A pump boom tilts on two pins, one at each side of a tracked robot. This part carries the bush for one pin in the robot's upright plate.

Measured from the middle of that plate, along the pin:
- The upright plate is 10 mm thick and reaches at least 40 mm from the pin's axis all round. Its hole is cut to suit this part.
- Two boom plates swing past, with their near faces at -10 and +10 mm.
- The pin is 30 mm in diameter and passes right through.
- The bush is bought: 30 mm bore, 34 mm outside, 15 mm long, centred on the datum.
- The load is up to 16 kN across the pin, while the boom swings slowly through 35°.
- Both pins must share one axis once the frame is finished.
- The place is wet and muddy.
- 120 are needed a year.

The boss has to spread 16 kN from a thin plate into a 15 mm bush and end up in line with its partner. It is turned from S355, which welds to the plate. At 18 mm long it stands 4 mm proud of the plate on each side, which gives room for fillet welds, and clears the swinging plates by 1 mm.

The outside is 64 mm, so 15 mm of wall surrounds the bush and 8 mm of plate remains outside the hole. Pressure on the bush's seat is 16,000 / (34 × 15) = 31 MPa.

A lip 1.5 mm thick stops the bush as it is pressed in; its 31 mm bore clears the pin. A 0.8 mm chamfer leads the bush in from the other end. Welding pulls the bore out of line, so it is turned with stock left in and finished together with the other boss after welding.

CAD program (build123d, mm):

```python
"""Pivot boss. z runs along the pin from the lip's outer face; the middle of the upright plate is at z = 9."""

from functools import cache
from build123d import *

PIVOT_D = 30
BOSS_D, BOSS_L, BUSH_OD, BUSH_L = 64, 18, 34, 15
BOSS_LIP = (BOSS_L - BUSH_L) / 2


def half_section(*corners):
    """A sketch to revolve about z, through corners (diameter, z), or (diameter, z, chamfer)."""
    with BuildSketch(Plane.XZ) as half:
        Polygon(*[(c[0] / 2, c[1]) for c in corners], align=None)
        for c in corners:
            if len(c) == 3:
                chamfer(half.vertices().sort_by_distance((c[0] / 2, c[1], 0))[0], c[2])
    return half.sketch


@cache
def make_pivot_boss(stock=0):
    seat = BUSH_OD - 2 * stock
    with BuildPart() as boss:
        revolve(half_section((PIVOT_D + 1, 0), (BOSS_D, 0, 1), (BOSS_D, BOSS_L, 1), (seat, BOSS_L, 0.8 + stock), (seat, BOSS_LIP), (PIVOT_D + 1, BOSS_LIP)), Axis.Z)
    return boss.part


result = make_pivot_boss()
```
